We need 90 a year of the gear that turns a 36 mm floor wheel on a fixed 2 mm steel pin, dry and indoors, at 190 rpm with 0.03 N m peak and up to 3 N of radial load. Along the pin, from the inner thrust face at 0, a 12-tooth brass pinion (module 0.5, shift +0.3, centres 9.5 mm apart) covers 0.3 to 3.3 mm, two wheel discs 4.5 to 10.5 mm, the heads of three M1.6 screws reach 11.8 mm, and the outer thrust face stands at 12.6 mm. The screws lie at 4.1 mm radius and reach 4 mm past the discs; the gear must centre the discs by their 4.6 mm bores, and drive them.

One piece can be gear, hub and bearing if it is acetal, which runs dry on steel. The teeth add 0.03 / 0.0065 / cos 20° = 4.9 N to the 3 N, so over its 12.1 mm length the mean bearing pressure is at most 7.9 / (2 × 12.1) = 0.33 MPa, and no bought bearing is needed.

The 9.5 mm centres give 26 teeth, and a shift of -0.3 answers the pinion's. The toothed rim is 4.3 mm wide: it covers all but 0.2 mm of the 3 mm pinion at the worst of the wheel's end float, and gives the M1.6 screws their thread.

A 4.4 mm sleeve, 7.8 mm long, centres both discs and ends 0.5 mm beyond the screw heads, so the sleeve meets the thrust face and the heads don't. Total float is 0.5 mm. Sleeve, rim and 2.05 mm bore are turned in one chucking to run true; then the teeth are hobbed and the screw holes tapped in a jig.

CAD program (CadQuery, mm):

```python
"""Wheel gear. Gear and plain bearing in one; its sleeve centres the two discs.

z = 0 is the toothed end, 0.2 mm out from the inner thrust face when the discs stand at 4.5 to 10.5 mm; z runs toward the outer thrust face.
"""

import math
import cadquery as cq

WHEEL_SCREW_D = 1.6
WHEEL_SCREW_R = 4.1
WHEEL_SCREWS = 3
GEAR_MODULE = 0.5
GEAR_TEETH = 26
SHIFT = 0.3
BACKLASH = 0.08
GEAR_W, SLEEVE_D, SLEEVE_L, GEAR_BORE = 4.3, 4.4, 7.8, 2.05


def at(angle, r):
    return r * math.cos(math.radians(angle)), r * math.sin(math.radians(angle))


def tip_diameter(teeth, shift):
    return GEAR_MODULE * (teeth + 2 + 2 * shift)


def involute_gear(teeth, shift):
    """Involute teeth of 20 degrees, the first on the x axis."""
    pressure, pitch_r, tip = math.radians(20), GEAR_MODULE * teeth / 2, tip_diameter(teeth, shift) / 2
    base, root = pitch_r * math.cos(pressure), tip - 2.25 * GEAR_MODULE
    thickness = GEAR_MODULE * (math.pi / 2 + 2 * shift * math.tan(pressure)) - BACKLASH

    def half(r):
        roll = math.acos(min(base / r, 1))
        return math.degrees(thickness / (2 * pitch_r) + math.tan(pressure) - pressure - math.tan(roll) + roll)

    middle, step = (root + tip) / 2, 360 / teeth
    outline = cq.Workplane("XY").moveTo(*at(-half(root), root))
    for k in range(teeth):
        a = k * step
        outline = (
            outline
            .threePointArc(at(a - half(middle), middle), at(a - half(tip), tip))
            .threePointArc(at(a, tip), at(a + half(tip), tip))
            .threePointArc(at(a + half(middle), middle), at(a + half(root), root))
            .threePointArc(at(a + step / 2, root), at(a + step - half(root), root))
        )
    return outline.close()


sleeve = cq.Workplane("XY").circle(SLEEVE_D / 2).extrude(GEAR_W + SLEEVE_L).edges(">Z").chamfer(0.3)

result = (
    involute_gear(GEAR_TEETH, -SHIFT)
    .extrude(GEAR_W)
    .union(sleeve)
    .faces("<Z").workplane(origin=(0, 0, 0))
    .hole(GEAR_BORE)
    .polarArray(WHEEL_SCREW_R, 0, 360, WHEEL_SCREWS)
    .hole(WHEEL_SCREW_D)
)
```
